Round red caps finish the ears of a toy robot's head, one on each side.

- Each sits over a 5.1 mm hole through a 1.5 mm wall. The hole's axis leaves the head 17.9 mm from its middle and 18 mm above its underside, pointing outward and 7° down.
- The head is curved. Its half width is 15.2 at 7 mm above the underside, 16.8 at 13, 18.5 at 22 and 19 at 31. It also rounds away to front and back, not quite alike.
- The hole lies on the seam between the head's front and back halves. Within 0.85 mm of the seam, the front half's wall is rebated from inside to 0.7 mm.
- The same piece should serve left and right.
- A child will pick at it: no sharp edges, and it must stay on under a 90 N pull.
- The colour mustn't wear off.
- 200,000 a year, two to a robot.

One mould for both ears decides the rim. The head differs a little between front and back, so I cut both sides of the rim to the curve of the back half, the fuller of the two over most of the cap. It then lies close to the skin either way round.

The cap is red ABS, about 20 mm across and 3.2 mm proud, with a dished centre and eight shallow notches as decoration. It is hollow behind, with a side wall of about 1.3 mm and 1.5 to 2 mm at the centre of the face, so the face doesn't sink. A 5 mm peg, cored to 2.6, enters the hole in the seam and lines up the two head halves there.

Cement holds it at the peg and under the rim. The peg alone would have π x 5 x 1.5 = 24 mm² in a full wall. The seam and its rebate take about 2 of that, so 90 N means 90 / 22 = 4.1 MPa, and the rim takes part of that. A pull test has to confirm it.

The model, in build123d:

```python
"""Ear cap. The origin is where the hole's axis leaves the head, and x runs outward along that axis."""

import math
from functools import cache
from build123d import *

SEAM = 0.1  # each half shell stops this short of its parting
DRAFT = 1.5
HEAD_ROWS = [(0, 12.8, -16.5, 14.2, 1.9, 2.5), (2.5, 13.8, -19.2, 16, 1.8, 2.4), (7, 15.2, -20.6, 17.8, 1.8, 2.3), (13, 16.8, -21.2, 19.5, 2, 2.3), (22, 18.5, -21, 21, 2.3, 2.3),
             (31, 19, -21, 21, 2.5, 2.3), (37, 18.3, -20, 19.5, 2.5, 2.3), (41.5, 15.8, -16.8, 16.5, 2.4, 2.3), (44.7, 12.3, -12.8, 12.5, 2.3, 2.3), (46.7, 7.6, -8, 8, 2.2, 2.2), (47.5, 3, -3.2, 3.2, 2.1, 2.1)]
EAR_AT, EAR_TILT, EAR_D, EAR_PEG, EAR_NOTCHES = (17.9, 18), 7, 20, 5, 8
ACROSS = {"x": "yzx", "y": "xzy", "z": "xyz"}
CUT = Mode.SUBTRACT


def tan(degrees):
    return math.tan(math.radians(degrees))


def polar(r, degrees, centre=(0, 0)):
    return centre[0] + r * math.cos(math.radians(degrees)), centre[1] + r * math.sin(math.radians(degrees))


def spot(axes, *values):
    """The point that has these values on the axes named."""
    return Vector(*(values[axes.index(a)] for a in "xyz"))


def box(a0, a1, b0, b1):
    return [(a0, b0), (a1, b0), (a1, b1), (a0, b1)]


def inset(outline, by):
    """An outline with every side moved inward."""
    pairs = list(zip(outline, outline[1:] + outline[:1]))
    turn = math.copysign(1, sum(p[0] * q[1] - q[0] * p[1] for p, q in pairs))
    normals = [Vector(p[1] - q[1], q[0] - p[0]).normalized() * turn for p, q in pairs]
    steps = [(m + n) * (by / (1 + m.dot(n))) for m, n in zip(normals[-1:] + normals, normals)]
    return [(p[0] + s.X, p[1] + s.Y, *p[2:]) for p, s in zip(outline, steps)]


def ring(axis, outline, h, r=0):
    """An outline as a wire at h along the axis. Its corners are rounded by r, or by a point's third value."""
    points = [spot(ACROSS[axis], p[0], p[1], h) for p in outline]
    corners = []
    for before, p, after, given in zip(points[-1:] + points, points, points[1:] + points[:1], outline):
        radius = given[2] if len(given) > 2 else r
        a, b = (before - p).normalized(), (after - p).normalized()
        half = math.acos(a.dot(b)) / 2
        run = radius / math.tan(half)
        corners.append([p + a * run, p + (a + b).normalized() * (radius / math.sin(half) - radius), p + b * run] if radius else [p])
    edges = []
    for corner, following in zip(corners, corners[1:] + corners[:1]):
        edges += [Edge.make_three_point_arc(*corner)] if len(corner) > 1 else []
        edges.append(Edge.make_line(corner[-1], following[0]))
    return Wire(edges)


def slab(axis, outline, *levels, r=0):
    """An outline lofted along an axis through levels (height, inset)."""
    return Solid.make_loft([ring(axis, inset(outline, by), h, r) for h, by in levels], ruled=True)


def pad(axis, outline, h0, h1, draft=0, r=0):
    """An outline extruded from h0 to h1, narrowing by the draft."""
    if draft:
        return slab(axis, outline, (h0, 0), (h1, abs(h1 - h0) * tan(draft)), r=r)
    return Solid.extrude(Face(ring(axis, outline, h0, r)), spot(ACROSS[axis], 0, 0, h1 - h0))


def rod(axis, at, d, h0, h1, draft=0):
    """A cylinder of diameter d at h0 that runs to h1, narrowing by the draft."""
    plane = Plane(spot(ACROSS[axis], *at, h0), z_dir=spot(ACROSS[axis], 0, 0, h1 - h0))
    long = abs(h1 - h0)
    return Solid.make_cone(d / 2, d / 2 - long * tan(draft), long, plane) if draft else Solid.make_cylinder(d / 2, long, plane)


def turned(axis, at, *steps):
    """A solid of revolution through steps (height, diameter)."""
    profile = [(steps[0][0], 0), *steps, (steps[-1][0], 0)]
    face = Face(Wire.make_polygon([spot(ACROSS[axis], at[0] + d / 2, at[1], h) for h, d in profile]))
    return Solid.revolve(face, 360, Axis(spot(ACROSS[axis], *at, 0), spot(ACROSS[axis], 0, 0, 1)))


def flowing(rows):
    """Rows at even steps, on curves that pass through the given ones and never overshoot them."""
    steps = [math.hypot(b[0] - a[0], max(abs(v - u) for u, v in zip(a[1:3], b[1:3]))) for a, b in zip(rows, rows[1:])]
    rates = [[(v - u) / h for u, v in zip(a, b)] for a, b, h in zip(rows, rows[1:], steps)]
    slopes = [rates[0], *([2 * p * q / (p + q) if p * q > 0 else 0 for p, q in zip(a, b)] for a, b in zip(rates, rates[1:])), rates[-1]]
    out, count = [], max(round(sum(steps) / 5), 4)
    for i in range(count + 1):
        s, k = i * sum(steps) / count, 0
        while k < len(steps) - 1 and s > steps[k]:
            s, k = s - steps[k], k + 1
        t, h = s / steps[k], steps[k]
        out.append([(1 + 2 * t) * (1 - t) ** 2 * a + t * (1 - t) ** 2 * h * p + t * t * (3 - 2 * t) * b + t * t * (t - 1) * h * q
                    for a, b, p, q in zip(rows[k], rows[k + 1], slopes[k], slopes[k + 1])])
    return out


def shrunk(grid, wall):
    """A grid of corners (along, across, height) with all its faces moved inward by the wall; the open side runs past the parting."""
    last, wide = len(grid) - 1, len(grid[0]) - 1
    faces = [[(b[j + 1] - a[j]).cross(a[j + 1] - b[j]).normalized() for j in range(wide)] for a, b in zip(grid, grid[1:])]
    out = [[] for _ in grid]
    for i, row in enumerate(grid):
        for j, p in enumerate(row):
            held = [(faces[a][b], -wall, 1) for a in (i - 1, i) for b in (j - 1, j) if 0 <= a < last and 0 <= b < wide]
            end = wall if i == 0 else -wall if i == last else None
            held += [(Vector(1, 0, 0), end, 50)] if end else []
            held += [(Vector(0, 0, 1), 0, 50)] if j in (0, wide) else []
            a, b, c = (sum((n * (k * n.dot(e)) for n, _, k in held), e * 0.03) for e in (Vector(1, 0, 0), Vector(0, 1, 0), Vector(0, 0, 1)))
            want = sum((n * (k * by) for n, by, k in held), Vector())
            step = Vector(want.dot(b.cross(c)), a.dot(want.cross(c)), a.dot(b.cross(want))) / a.dot(b.cross(c))
            out[i].append(Vector(p.X + (end or step.X), p.Y + step.Y, p.Z + step.Z if 0 < j < wide else -0.4 * wall * (wall > 0)))
    return out


def hull(rows, axes, side, wall=0, seam=(0, 0), flow=None, crown=(0, 0), lean=0, smooth=False):
    """Half of a sculpted body, with its draft. axes: along, across and the pull; side: which way along the pull.
    Rows: (along, across from, across to, lowest, highest on the pull, bevel across, bevel on the pull); a smooth body has the fullness
    of its two halves in place of the bevels. Each row is a crease, but for those inside flow (first row, last row).
    wall: the room inside, or if negative a layer on it. seam: the parting's place and slope; crown: sag of bevels and top; lean: of the sides."""
    first, last = flow or (0, 0)
    between = flowing(rows[first:last + 1]) if flow else rows[:1]
    rows = rows[:first] + between + rows[last + 1:]
    runs = [(k, k + 1) for k in range(len(rows) - 1) if not first <= k < first + len(between) - 1] + [(first, first + len(between) - 1)] * bool(flow)
    grid = []
    for s, u0, u1, low, high, a, b in rows:
        top = abs((high if side > 0 else low) - seam[0] - seam[1] * s) - SEAM
        if smooth:
            n, turns = b if side > 0 else a, [polar(1, 180 - 15 * k) for k in range(13)]
            unit = [(c / (r := (abs(c) ** n + abs(t) ** n) ** (1 / n)), t / r) for c, t in turns]
            corners = [((u0 + u1) / 2 + c * ((u1 - u0) / 2 - tan(DRAFT) * top * t), top * t) for c, t in unit]
        else:
            b = min(b, top - 2)
            off = tan(2 * DRAFT) * (top - b) + lean
            corners = [(u0, 0), (u0 + off, top - b), (u0 + off + a, top), (u1 - off - a, top), (u1 - off, top - b), (u1, 0)]
        grid.append([Vector(s, u, h) for u, h in corners])
    grid = shrunk(grid, wall) if wall else grid
    middle, half = (rows[0][0] + rows[-1][0]) / 2, (rows[-1][0] - rows[0][0]) / 2

    def placed(p):
        s = p.X + (middle - p.X) / half * tan(DRAFT) * p.Z
        return spot(axes, s, p.Y, seam[0] + seam[1] * s + side * (SEAM + p.Z))

    def section(row):
        if smooth:
            ways = [placed(p + Vector(0, way * tan(DRAFT), 1) * (q - p).length) - placed(p) for p, q, way in ((row[0], row[1], 1), (row[-1], row[-2], -1))]
            return Wire([Edge.make_spline([placed(p) for p in row], [ways[0], -ways[1]], parameters=list(range(len(row))), scale=False)])
        pulls = [(p + q) / 2 + Vector(0, p.Z - q.Z, q.Y - p.Y) * 2 * sag for p, q, sag in zip(row[1:], row[2:], (crown[0], crown[1], crown[0]))]
        sides = [Vector((p.X + q.X) / 2, p.Y + way * tan(2 * DRAFT) * (q.Z - p.Z) / 2, (p.Z + q.Z) / 2) for p, q, way in ((row[0], row[1], 1), (row[5], row[4], -1))]
        return Wire([Edge.make_bezier(placed(p), placed(m), placed(q)) for p, m, q in zip(row, [sides[0], *pulls, sides[1]], row[1:])])

    wires = [section(row) for row in grid]
    faces = [face for a, b in runs for face in Shell.make_loft(wires[a:b + 1], ruled=b == a + 1).faces()]
    chords = [Edge.make_line(placed(row[0]), placed(row[-1])) for row in (grid[0], grid[-1])]
    base = Plane(placed(grid[0][0]), z_dir=spot(axes, -seam[1], 0, 1))
    rim = [edge for face in faces for edge in face.edges() if abs(base.to_local_coords(edge @ 0.5).Z) < 1e-3]
    faces += [Face(Wire([*wires[0].edges(), chords[0]])), Face(Wire([*wires[-1].edges(), chords[1]])), Face(Wire(rim + chords))]
    return Solid(Shell(faces))


def torso_rows(rows):
    return [(z, -half, half, *rest) for z, half, *rest in rows]


EAR = Pos(EAR_AT[0], 0, EAR_AT[1]) * Rot(0, EAR_TILT, 0)


@cache
def helmet(side, wall=0):
    return hull(torso_rows(HEAD_ROWS), "zxy", side, wall, flow=(0, len(HEAD_ROWS) - 1), smooth=True)


with BuildPart() as ear:
    add(turned("x", (0, 0), (-4, EAR_D + 0.3), (1.2, EAR_D - 0.2), (1.8, 17.6), (1.8, 16.8), (2.5, 16.4), (3.2, 13.6), (3.2, 10), (2.7, 9)))
    add([pad("x", box(6, 9.5, -0.4, 0.4), 2.2, 4, -5).rotate(Axis.X, k * 360 / EAR_NOTCHES) for k in range(EAR_NOTCHES)], mode=CUT)
    add(turned("x", (0, 0), (-5, EAR_D - 2.4), (0.3, EAR_D - 2.8), (1.2, 13.5)), mode=CUT)
    for side in (-1, 1):  # the rim lies on the head, whichever way round
        skin = helmet(1, -0.15).moved(EAR.inverse() * Pos(0, -0.2, 0))
        add(skin if side > 0 else mirror(skin, about=Plane.XZ, mode=Mode.PRIVATE), mode=CUT)
    add(turned("x", (0, 0), (2, EAR_PEG), (-2.7, EAR_PEG), (-3, EAR_PEG - 0.6)))
    add(rod("x", (0, 0), EAR_PEG - 2.4, -4, 1), mode=CUT)

result = ear.part
```
